Each key of a finger exerciser needs a soft top for the fingertip, which presses with 40 N in use and up to 150 N at the end of the stroke. The key is ABS. Its head is 19.2 x 16.2 mm, with a top edge rounded by 1 mm. From the middle of the head's top face, there is a recess of 14 x 11 mm, 1 mm deep with 2.5 mm corners, and in its floor a 4 mm hole that comes out 2.5 mm down. The hole opens into a bore 8.8 mm across, where a spring with a 6.5 mm inside diameter bears on the ceiling. The bore's mouth is 30 mm below the top face. At full stroke a fixed post inside the spring comes up to 22.7 mm below the top face. The part must stay on under a sliding finger and be fitted by hand, 500,000 times a year.

Silicone is soft and kind to the skin, but common glues do not hold it, so the pad holds itself. It is compression moulded in one piece.

The pad is 17 x 14 mm, just inside the flat of the key's head, and 2.5 mm thick, with its upper edge rounded by 0.7 mm. A plug fills the recess and takes the sideways drag of the finger.

In the middle a 4 mm peg ends in a 6 mm mushroom head, which overlaps the hole by 1 mm all round and still fits inside the spring. Below the plug the neck is 1.3 mm long for a hole of 1.5 mm, so it stays stretched and pulls the pad down. Pushing so soft a peg through would buckle it, so a cone and a 2 mm tail let it be pulled through. Before the pull the tail's end is still some 19 mm up the bore, out of reach of fingers, so thin locking forceps must grip it. The tail ends 14.3 mm down, clear of the post. The peg's hold needs a test.

CAD program (FreeCAD, mm):

```python
"""Finger pad. Origin: the middle of the face that lies on the key's head."""

import FreeCAD as App
import Part
from FreeCAD import Vector

HEAD_T = 3.5
CEILING_Z = 1
PAD_W, PAD_H, PAD_CORNER, PAD_EDGE = 17, 2.5, 2.5, 0.7
PAD_D, PLUG_W, PLUG_D, PLUG_H = 14, 14, 11, 1
PEG_D, PEG_HEAD_D, PEG_HEAD_H, PEG_CONE_H, PEG_STRETCH, TAIL_D, TAIL_L = 4, 6, 1.5, 2.5, 0.2, 2, 8


def rounded_block(width, depth, height, z):
    block = Part.makeBox(width, depth, height, Vector(-width / 2, -depth / 2, z))
    upright = [e for e in block.Edges if e.BoundBox.ZLength > height / 2]
    return block.makeFillet(PAD_CORNER, upright)


neck = HEAD_T - CEILING_Z - PEG_STRETCH
pad = rounded_block(PAD_W, PAD_D, PAD_H, 0)
pad = pad.makeFillet(PAD_EDGE, [e for e in pad.Edges if e.CenterOfMass.z > PAD_H - 0.001])
plug = rounded_block(PLUG_W, PLUG_D, PLUG_H, -PLUG_H)

# Mushroom peg, pulled through the head by its tail, which then hangs inside the spring
cone = -neck - PEG_HEAD_H
tail = cone - PEG_CONE_H
peg = [
    Part.makeCylinder(PEG_D / 2, neck, Vector(0, 0, -neck)),
    Part.makeCylinder(PEG_HEAD_D / 2, PEG_HEAD_H, Vector(0, 0, cone)),
    Part.makeCone(TAIL_D / 2, PEG_HEAD_D / 2, PEG_CONE_H, Vector(0, 0, tail)),
    Part.makeCylinder(TAIL_D / 2, TAIL_L, Vector(0, 0, tail - TAIL_L)),
]

result = pad.multiFuse([plug] + peg).removeSplitter()
Part.show(result)
```
